The stator of a resolver has to be turned to its electrical zero and then locked. Three of your parts do the locking, spaced round it; 18,000 a year.

Radii are from the shaft axis. The resolver's rim is 52 in diameter, and its rear face is your first support. Behind the rim its body continues at 48 in diameter, so keep outside radius 24. An M3 thread for a pan-head screw stands at radius 29.3. The housing offers a second support from radius 31.6 to 33, level with the rim; between the two it lies 0.4 lower. The screw is tightened to 0.5 N m. We want at least 300 N on the rim from each, without permanent bending. Temperatures reach about 120 °C in a dry, closed space, and the parts come off whenever the resolver is changed.

A flat strap that bridges rim and heel, with the screw between, is enough. Tightened to 0.5 N m, an M3 screw pulls with about 0.5/(0.2 × 0.003) = 830 N. The rim's edge is 3.3 from the screw and the heel 2.3, so the rim gets 830 × 2.3/5.6 = 340 N.

That bends the strap at its hole by 340 × 3.3 = 1,120 N mm. With 10 of width, less the 3.4 hole, and 2 of thickness, the section modulus is 4.4 mm³ and the stress 255 MPa. S355 bears that; at 1.5 thick it would be about 450 MPa and the strap would stay bent.

The toe reaches 5 from the screw, to radius 24.3, just short of the resolver's body. The heel reaches 4.8, past the end of its support. Larger radii on the heel's corners tell the two ends apart. It is pierced and blanked in one tool, tumbled to take off the burr, and zinc-plated.

CAD program (CadQuery, mm):

```python
"""Resolver clamp. The origin is on the screw's axis, 29.3 from the shaft's; the toe points to -X, toward the shaft."""

import cadquery as cq

CLEARANCE = {3: 3.4, 4: 4.5}
CLAMP_W = 10
CLAMP_TOE = 5
CLAMP_HEEL = 4.8
CLAMP_T = 2

result = (
    cq.Workplane("XY")
    .box(CLAMP_TOE + CLAMP_HEEL, CLAMP_W, CLAMP_T, centered=(False, True, False))
    .translate((-CLAMP_TOE, 0, 0))
    .edges("|Z and <X")
    .fillet(1)
    .edges("|Z and >X")
    .fillet(3)
    .cut(cq.Workplane("XY").circle(CLEARANCE[3] / 2).extrude(CLAMP_T))
)
```
